Thirteen cables pass through a fixed steel tube in a robot's base and twist by half a turn either way as the robot turns. Each mouth of the tube needs a liner that keeps them off the steel edge. The tube has an 88 mm bore and is 100 mm outside; the cables fill a circle of 76 mm. At the upper mouth a turning part with a 106 mm bore surrounds the tube, and a cable clamp begins 52 mm above its end. The liner must stay in place without any fastener that the cables could touch. With two in each robot, 120 are needed a year.

Cables that twist for years need a smooth, slippery edge, so the liner is acetal. At 120 a year it is turned from hollow bar; a mould wouldn't pay.

The bore is 80 mm, which leaves 2 mm round the cables. The sleeve is 88.08 mm outside and 24 mm long, which gives a light press fit of 0.08 mm in the tube. By itself, that fit doesn't hold a liner for good: per kelvin, acetal shrinks by about 0.0001 of its size more than steel, or 0.009 mm on 88 mm, so 9 K below the temperature of assembly the fit is gone, and the lower liner, whose collar hangs down, could drop out. So the sleeve has a rib 89.5 mm across and 2 mm wide, 12 mm from the collar and sloped on its leading side, which snaps into a groove in the tube's bore. Even 40 K colder, when the liner has shrunk by 0.36 mm more than the tube, the rib is 1.1 mm wider than the bore. The tube's designer is asked for this groove in both mouths: 90 mm across and 3 mm wide, from 11.5 to 14.5 mm inside the tube's end. To pass the bore the rib must close by 1.5 mm, and a closed sleeve with a 4 mm wall would take a tonne or more of push for that. So the liner is also slit right through on one side, collar included: 6 mm wide round the rim, as closing takes up 1.5 x 3.14 = 4.7 mm, and at 45 degrees to the axis, so that the cables bridge it. The slit is milled after turning, and its edges are then rounded by 1 mm with a scraper; the model shows them sharp. The liner goes in by hand and springs out into the groove. A collar, 100 mm across and 8 mm high, stops it at the tube's end and covers the steel edge. It is no wider than the tube, so it stays clear of the turning part around it.

The collar's mouth opens in two slopes, from 80 to 84 mm and then to 94 mm. A cable that leans outward therefore bends over shallow steps instead of one corner.

The part in build123d (millimetres):

```python
"""Tube liner."""

import math
from build123d import *

PLAY = 0.04


def facing(way, x=0, y=0, z=0):
    """A work plane that looks along an axis; on the four upright ones, v is up."""
    normal, across = {"+X": ((1, 0, 0), (0, 1, 0)), "-X": ((-1, 0, 0), (0, -1, 0)), "+Y": ((0, 1, 0), (-1, 0, 0)),
                      "-Y": ((0, -1, 0), (1, 0, 0)), "+Z": ((0, 0, 1), (1, 0, 0)), "-Z": ((0, 0, -1), (1, 0, 0))}[way]
    return Plane(origin=(x, y, z), x_dir=across, z_dir=normal)


FLOOR, END = facing("+Z"), facing("+X")


def outline(points):
    """A polygon; a third number rounds that corner."""
    face = Face(Wire.make_polygon([p[:2] for p in points]))
    for u, v, radius in (p for p in points if len(p) > 2):
        face = face.fillet_2d(radius, [min(face.vertices(), key=lambda corner: math.dist((corner.X, corner.Y), (u, v)))])
    return face


def turned(at, profile, mode=Mode.ADD):
    """A profile of (radius, height) revolved about the plane's normal."""
    revolve(Plane(origin=at.origin, x_dir=at.x_dir, z_dir=-at.y_dir) * outline(profile), Axis(at.origin, at.z_dir), mode=mode)


def chamfered(profile, size):
    """A turned profile with its square outside corners broken."""
    turn = lambda a, b, c: (b[0] - a[0]) * (c[1] - b[1]) - (b[1] - a[1]) * (c[0] - b[0])
    points = []
    for a, b, c in zip(profile[-1:] + profile, profile, profile[1:] + profile[:1]):
        back, on = math.dist(a, b), math.dist(b, c)
        if b[0] > 0 and turn(a, b, c) > 0.99 * back * on and min(back, on) > 2.2 * size:
            points += [(b[0] + (p[0] - b[0]) * size / far, b[1] + (p[1] - b[1]) * size / far) for p, far in ((a, back), (c, on))]
        else:
            points.append(b)
    return points


TUBE_D = 100
TUBE_BORE = 88
LINER_BORE, LINER_L, LINER_COLLAR = 80, 24, 8  # one in each mouth of the tube keeps the cables off its steel
RIB_D, RIB_W, RIB_Z = 89.5, 2, -12  # it snaps into a groove in the tube's bore, 90 across and 3 wide
SLIT_W, SLIT_REACH = 6, (LINER_L + LINER_COLLAR) / 2 + 1  # it lets the rib pass the bore, and slants at 45 degrees; its edges are rounded by 1 with a scraper
LINER_SLIT = [(-SLIT_REACH - SLIT_W / 2, -LINER_L - 1), (-SLIT_REACH + SLIT_W / 2, -LINER_L - 1), (SLIT_REACH + SLIT_W / 2, LINER_COLLAR + 1), (SLIT_REACH - SLIT_W / 2, LINER_COLLAR + 1)]
TUBE_LINER = chamfered([(LINER_BORE / 2, -LINER_L), (TUBE_BORE / 2 + PLAY, -LINER_L), (TUBE_BORE / 2 + PLAY, RIB_Z - RIB_W), (RIB_D / 2, RIB_Z - RIB_W / 2), (RIB_D / 2, RIB_Z),
                        (TUBE_BORE / 2 + PLAY, RIB_Z), (TUBE_BORE / 2 + PLAY, 0), (TUBE_D / 2, 0), (TUBE_D / 2, LINER_COLLAR),
                        (LINER_BORE / 2 + 7, LINER_COLLAR), (LINER_BORE / 2 + 2, LINER_COLLAR - 3), (LINER_BORE / 2, 0)], 1)

with BuildPart() as liner:
    turned(FLOOR, TUBE_LINER)
    extrude(END * outline(LINER_SLIT), amount=TUBE_D, dir=END.z_dir, mode=Mode.SUBTRACT)

result = liner.part
```
